Air pressure pushes batter out of a bottle, so the bottle's twist-on cap must hold air. Design the seal between them.

Measure from the bottle's flat rim, z = 0, on its axis. The rim is 64 mm across outside and its mouth is 56.7 mm. When closed, the cap's flat underside lies at z = 2.7 mm. A round spigot on the cap, 56.2 mm across, dips into the mouth. The cap's two lugs pass the rim at a radius of 32.3 mm, so nothing may stick out that far. Pressure inside runs from -3 to +10 kPa. Kitchen staff close the cap by hand several times a day with wet fingers, and the seal should stay on the cap when it comes off. Batter touches it, and it gets washed. 2,000 a year.

Hand force is the limit here, not pressure. A solid silicone ring squeezed this far would push back with some 696 mm² × 0.33 × 1.5 MPa = 345 N, too much for wet fingers. Food-grade, closed-cell silicone sponge should need about 32 N, still to be tested. That is 32 / 696 = 0.046 MPa on the rim, more than four times the 10 kPa inside.

The ring is 4 mm thick and closes to 2.7 mm, a squeeze of a third. That leaves plenty of travel for errors in rim and cap.

The 54 mm bore is 2.2 mm smaller than the cap's spigot. A bore of 56 mm, only 0.2 mm smaller, would be too little to keep the ring on the cap: a steel-rule die cuts sponge only to about ±0.5 mm, so some rings would sit loose and stay behind on the rim. The spigot stretches the ring by 4%, so that it grips and stays centred. Its outside is cut to 61.5 mm and grows to about 63.6 mm on the spigot, which the lugs pass by 0.5 mm. It can still be pulled off for washing. Try whether it also lifts off a rim wet with batter. A steel-rule die cuts it from flat sheet.

CAD program (build123d, mm):

```python
"""Cap gasket. Sponge, squeezed by a third with about 32 N, so that a hand can turn the cap."""

import math
from build123d import *

GASKET_D = 61.5  # grows to about 63.6 on the cap's spigot
GASKET_T = 4
GASKET_BORE = 54  # the spigot, 56.2 across, stretches it by 4 %, so that the ring stays on the cap


def lean(height, draft):
    """How far a drafted wall leans over its height."""
    return height * math.tan(math.radians(draft))


def post(plane, d, height, draft=0, mode=Mode.ADD):
    """A round boss on a plane, d across at its root."""
    low = (Align.CENTER, Align.CENTER, Align.MIN)
    with Locations(plane):
        Cone(d / 2, d / 2 - lean(height, draft), height, align=low, mode=mode) if draft else Cylinder(d / 2, height, align=low, mode=mode)


def bore(plane, d, depth):
    post(plane, d, depth, mode=Mode.SUBTRACT)


with BuildPart() as gasket:
    post(Plane.XY, GASKET_D, GASKET_T)
    bore(Plane.XY, GASKET_BORE, GASKET_T)

result = gasket.part
```
